The outer side of each rover wheel needs a cover that turns with it and keeps dirt off the hub. Measure outward from the tyre's middle plane. The tyre's side reaches 32 mm at a radius of about 166 mm, and the hub's end stands at 41 mm within a radius of 30 mm. Six supports, 60° apart, are bonded behind the cover, centred at 123 mm radius; three of them take an M4 screw at 113.5 mm radius, whose 7 mm head must be reached from outside. The rover has to pass doorways, so nothing may stand beyond 50 mm. Expect rain, grit and brushes against walls. With four wheels on each of 50 rovers, 200 are made a year.

The hub stands 41 mm out in the middle but the tyre only 32 mm at the side. A shallow dome follows both: inside it is 43 mm high at the centre and 33 mm at the edge. Outside it ends at 45 mm. The curve also stiffens a thin sheet that a flat disc would leave floppy.

It is 2 mm ABS, formed hot over a simple block, then trimmed to 336 mm and painted. ABS gives when it brushes a wall, and at 200 a year a forming block costs far less than an injection mould.

Six radial slots, 38 × 10 mm, lie over the supports. A 7 mm screw head and its key pass through, so the cover comes off without loosening the wheel. The price of the low edge is a gap of little more than 1 mm to the tyre, so rubbing under load must be tested.

The model, in build123d:

```python
"""Wheel cover."""

import math
from build123d import *

SKIN = 2
COVER_R, COVER_EDGE, COVER_CROWN, SLOT_R, SLOT = 168, 33, 43, 123, (38, 10)
CUT = Mode.SUBTRACT


def level(z, down=False):
    """A level plane, seen from above or (with the same Y) from below."""
    return Plane((0, 0, z), (-1, 0, 0), (0, 0, -1)) if down else Plane.XY.offset(z)


def cover_dome(lift=0, foot=COVER_EDGE - 3):
    """What lies under the wheel cover's inside, or under its outside when lifted by the wall."""
    rise, radius = COVER_CROWN - COVER_EDGE, COVER_R + 6
    ball = (COVER_R**2 + rise**2) / (2 * rise)
    edge = COVER_CROWN + lift - ball + math.sqrt(ball**2 - radius**2)
    with BuildPart() as dome:
        with BuildSketch(Plane.XZ):
            with BuildLine():
                TangentArc((0, COVER_CROWN + lift), (radius, edge), tangent=(1, 0))
                Polyline((radius, edge), (radius + 2, foot), (0, foot), (0, COVER_CROWN + lift))
            make_face()
        revolve(axis=Axis.Z)
    return dome.part


with BuildPart() as cover:
    with BuildSketch(level(COVER_EDGE - 2)):
        Circle(COVER_R)
        with PolarLocations(SLOT_R, 6, 90):
            SlotOverall(*SLOT, mode=CUT)
    extrude(amount=20)
    add(cover_dome(SKIN), mode=Mode.INTERSECT)
    add(cover_dome(), mode=CUT)

result = cover.part
```
